Three nylon tufts, each 1.8 mm across and 80 mm long, sweep dirt from corners toward a robot vacuum's mouth, and this part holds them. They are spaced evenly, must reach 85 mm from the axis and have to lie on the floor at their ends. The drive is a 5 mm square shaft with 0.6 mm corner radii that narrows evenly to 4.9 mm at its end, its shoulder 11.8 mm and its end 6.8 mm above the floor, with a 1.7 mm screw hole in the end. It turns at 160 rpm with at most 0.06 N m. A bearing boss ends 12 mm above the floor, and the recess around the shaft is 25 mm across at its mouth. Users swap worn brushes with a screwdriver. Yearly need: 100,000.

An 80 mm tuft that reaches 85 mm must be rooted 5 mm from the axis. I start it 9.4 mm above the floor and slope it down by 16°, so it leaves the hub pointing at the floor and bends flat without a kink. Three sloping holes would each need a slide in the mould, so I mould the hub in ABS and drill them in a jig. They are 1.9 mm across, which leaves room for glue.

The hub is a cup 22 mm across and 6.8 mm high, 1.5 mm clear of the recess all round. Its wall is about 1.5 mm and its floor 1.8. Inside, a 9.4 mm boss holds the 5.1 mm square socket, and three blocks 3.6 mm wide back the tufts. That gives the holes depth with far less plastic than a solid hub. The blocks are still twice as thick as the floor and more than twice as thick as the wall, so shallow sinks will show outside and under them; they do no harm on this part. One screw through the floor holds it on the shaft.

The part in CadQuery (millimetres):

```python
"""Brush hub."""

import math
import cadquery as cq

DRAFT = 0.6
SMALL_CLEAR = 2.5


def polar(radius, angle):
    return radius * math.cos(math.radians(angle)), radius * math.sin(math.radians(angle))


TUFT_Z = 9.4
TUFT_ANGLE = -35
TUFT_ROOT = 5
TUFT_HOLE = 1.9
TUFT_DROOP = 16
HUB_Z = 5
HUB_TOP = 11.8
HUB_D = 22

HUB_SOCKET = HUB_Z + 1.8
SQUARE = 5
TUFT_ANGLES = [TUFT_ANGLE + a for a in (0, 120, 240)]


def level(z):
    return cq.Workplane("XY", origin=(0, 0, z))


def tuft_frame(angle):
    """At a tuft's root, z along the tuft."""
    droop = math.radians(TUFT_DROOP)
    return cq.Plane(
        origin=(*polar(TUFT_ROOT, angle), TUFT_Z),
        xDir=(*polar(1, angle + 90), 0),
        normal=(*polar(math.cos(droop), angle), -math.sin(droop)),
    )


depth = HUB_TOP - HUB_SOCKET

hub = level(HUB_Z).circle(HUB_D / 2).extrude(HUB_TOP - HUB_Z, taper=DRAFT)
hub = hub.cut(level(HUB_TOP).circle((HUB_D - 3) / 2).extrude(-depth, taper=DRAFT))
hub = hub.union(level(HUB_SOCKET).circle(9.4 / 2).extrude(depth, taper=DRAFT))
hub = hub.union(
    level(HUB_SOCKET)
    .polarArray(7, TUFT_ANGLE, 360, 3)
    .rect(6, 3.6)
    .extrude(depth - 0.4, taper=DRAFT)
)

socket = cq.Sketch().rect(SQUARE + 0.1, SQUARE + 0.1).vertices().fillet(0.5)
hub = hub.cut(level(HUB_TOP).placeSketch(socket).extrude(-depth, taper=DRAFT))
hub = hub.cut(level(HUB_Z).circle(SMALL_CLEAR / 2).extrude(HUB_SOCKET - HUB_Z))
for angle in TUFT_ANGLES:
    hub = hub.cut(cq.Workplane(tuft_frame(angle)).circle(TUFT_HOLE / 2).extrude(8))

result = hub
```
